40,000 a year, two on each toy robot. The part looks like an antenna, and it also locks the robot's top plate down. Datum: the axis of its fixing screw.

- In front of it stands a plywood lug, 8.5 wide and 3 thick. The screw, 2.3 x 6, comes through the lug, so 3 mm of it is left for this part. The tip may not stand out behind.
- The top plate's upper face lies 3.5 below the axis. The plate is 3 thick. Directly behind the lug it has an opening 7.3 wide and 3.2 deep.
- The part must not turn about its screw, and must keep the top plate from lifting.
- The robot's height limit, 136 from the floor, leaves 43.8 above the axis.
- A child will pick up the robot, 170 g, by one antenna.
- No sharp points.

One screw would let the part turn, so its lower end is a tenon, 7 wide and 3 long, that enters the top plate's opening. Above it the stem is 8.5 wide, as wide as the lug. Its shoulders overhang the opening and hold the plate down.

Plywood 3 mm thick fits the opening and takes the remaining 3 mm of screw in a 1.7 pilot hole, with the tip flush. The outline is flat, so a laser cuts it, with no tool to pay for.

The head is a disc of 18 diameter, centred 31.5 above the screw, which gives fingers a hold and leaves no point. The top is at 40.5, about 3 inside the limit.

If the robot hangs sideways from the head, the section at the pilot hole sees 1.7 N x 31.5 / 10.2 mm³, about 5 MPa, which the plywood bears.

The model, in CadQuery:

```python
"""Antenna. Built about its screw hole."""

import cadquery as cq

PLY = 3
HEIGHT = 75
TAB_LEAD_IN = 0.4
PILOT_D = 1.7
LUG_W = 8.5
LUG_SCREW_Z = 81.5
ANTENNA_HEAD_D, ANTENNA_HEAD_Z = 18, 113
TENON_W = 7
FOOT = (True, False, False)


shoulder = HEIGHT + PLY - LUG_SCREW_Z
lug = (
    cq.Workplane("XY", origin=(0, shoulder, 0))
    .box(LUG_W, ANTENNA_HEAD_Z - HEIGHT - PLY, PLY, centered=FOOT)
)
head = (
    cq.Workplane("XY", origin=(0, ANTENNA_HEAD_Z - LUG_SCREW_Z, 0))
    .circle(ANTENNA_HEAD_D / 2)
    .extrude(PLY)
)
tenon = (
    cq.Workplane("XY", origin=(0, shoulder - PLY, 0))
    .box(TENON_W, PLY, PLY, centered=FOOT)
    .edges("|Z").edges("<Y")
    .fillet(TAB_LEAD_IN)
)
pilot = cq.Workplane("XY").circle(PILOT_D / 2).extrude(PLY)
antenna = lug.union(head).union(tenon).cut(pilot)

result = antenna
```
